As the last gear of a walking toy and half of its slip clutch, this piece is driven at 3.2:1 by a 10-tooth pinion of module 0.5 and 20°, shifted out by 0.4 of the module and 10.5 mm away, and must ride over its mate at about 60 mN m. Measured from the face of the nylon clutch disc, the pinion spans -2.0 to 5.2 mm; on the disc stand a 6.4 mm sleeve and ten radial dogs, 0.8 mm high, 2.1 mm wide at the foot, with 45° flanks, between radii of 4.2 and 6.2 mm. A coil spring round the sleeve, 8.2 mm across, of 0.7 mm wire, 9.6 mm long when free and of 1.9 N/mm, has its far end at 9.0 mm and should press with 5.4 N; 200,000 are made yearly.

The spring must be 5.4 / 1.9 = 2.8 mm shorter than free, so its seat lies 9.0 - 6.8 = 2.2 mm above the disc. It sits in a well 9 mm across and 1.9 mm deep, 0.4 mm clear of the wall; the sleeve, 0.2 mm inside the coils, centres it.

The ratio asks for 32 teeth, shifted in by 0.4 of the module to suit the pinion at 10.5 mm. At slip they carry 60 / 8 = 7.5 N, so they are 4 mm wide. To ride over the dogs the gear lifts 0.7 mm; its back then stands at 4.8 mm, still within the pinion.

Ten grooves lie on the flanks of the dogs, with 0.1 mm free above their crests, and the gear's face stays 0.1 mm off the disc. All the spring's force therefore goes into the 45° flanks. Between grooves and spring seat 1.3 mm of plastic remains.

The bore is 6.6 mm, 0.2 mm over the sleeve, so the gear can slide and turn. Acetal slides well on the nylon dogs, and it is moulded in one shot. The gate stands beside the well, clear of the spring's seat.

CAD program (CadQuery, mm):

```python
"""Output gear. Z = 0 lies 0.8 mm above the face of the clutch disc, and Z points toward the spring."""

import math
import cadquery as cq

PLAY = 0.1  # round a piece that lies in a pocket
RUN = 0.2  # in moulded pivots, and between moving faces
GEAR_LEAD = 0.3  # of the bores in the drive
MODULE, PRESSURE, SHIFT, BACKLASH, PINION_TIP = 0.5, 20, 0.4, 0.05, 1.25
STAGES = [(8, 24), (8, 28), (10, 30), (10, 32)]  # pinion, wheel
OUTPUT_Z, SPRING_WELL = (-0.7, 1.4, 3.3), 9  # face with the grooves, the spring's seat, back
CLUTCH_Z = (-2.3, -0.8)
HUB_D = 6.4
DOGS, DOG_RING, DOG_WIDE, DOG_HIGH = 10, (4.2, 6.2), 2.1, 0.8  # flanks of 45 degrees


def polar(radius, angle):
    return radius * math.cos(math.radians(angle)), radius * math.sin(math.radians(angle))


def teeth(count, shift, reach=PINION_TIP):
    """The outline of an involute gear with a tooth on +X. Pinions are shifted out, and their wheels in."""
    angle, pitch = math.radians(PRESSURE), MODULE * count / 2
    base, tip, root = pitch * math.cos(angle), pitch + MODULE * min(1 + shift, reach), pitch - MODULE * (1.25 - shift)
    involute = lambda a: math.tan(a) - a
    half = lambda r: math.degrees((MODULE * (math.pi / 2 + 2 * shift * math.tan(angle)) - BACKLASH) / (2 * pitch) + involute(angle) - involute(math.acos(min(base / r, 1))))
    radii = (root, max(base, root) + 0.02, (max(base, root) + tip) / 2, tip)
    outline = cq.Workplane("XY")
    for k in range(count):
        middle = 360 * k / count
        up, down = [[polar(r, middle + way * half(r)) for r in radii] for way in (-1, 1)]
        outline = outline.lineTo(*up[0]) if k else outline.moveTo(*up[0])
        outline = (
            outline.lineTo(*up[1])
            .threePointArc(up[2], up[3])
            .lineTo(*down[3])
            .threePointArc(down[2], down[1])
            .lineTo(*down[0])
        )
    return outline.close()


def dogs(play=0):
    """The clutch's dogs or, with play at their crests and ends, the grooves that lie on their flanks."""
    foot, high = CLUTCH_Z[1], DOG_HIGH + play
    dog = (
        cq.Workplane("YZ")
        .workplane(offset=DOG_RING[0] - 2 * play)
        .polyline([
            (-DOG_WIDE / 2, foot),
            (DOG_WIDE / 2, foot),
            (DOG_WIDE / 2 - high, foot + high),
            (high - DOG_WIDE / 2, foot + high),
        ])
        .close()
        .extrude(DOG_RING[1] - DOG_RING[0] + 4 * play)
    )
    return [dog.rotate((0, 0, 0), (0, 0, 1), 360 * k / DOGS) for k in range(DOGS)]


face, seat, back = OUTPUT_Z
hub, well = (HUB_D + RUN) / 2, SPRING_WELL / 2
bore = (
    cq.Workplane("XZ")
    .polyline([
        (0, face),
        (hub + GEAR_LEAD, face),
        (hub, face + GEAR_LEAD),
        (hub, seat),
        (well, seat),
        (well, back - GEAR_LEAD),
        (well + GEAR_LEAD, back),
        (0, back),
    ])
    .close()
    .revolve(360, (0, 0, 0), (0, 1, 0))
)

gear = teeth(STAGES[3][1], -SHIFT).extrude(back - face).translate((0, 0, face)).cut(bore)
for groove in dogs(PLAY):
    gear = gear.cut(groove)

result = gear
```
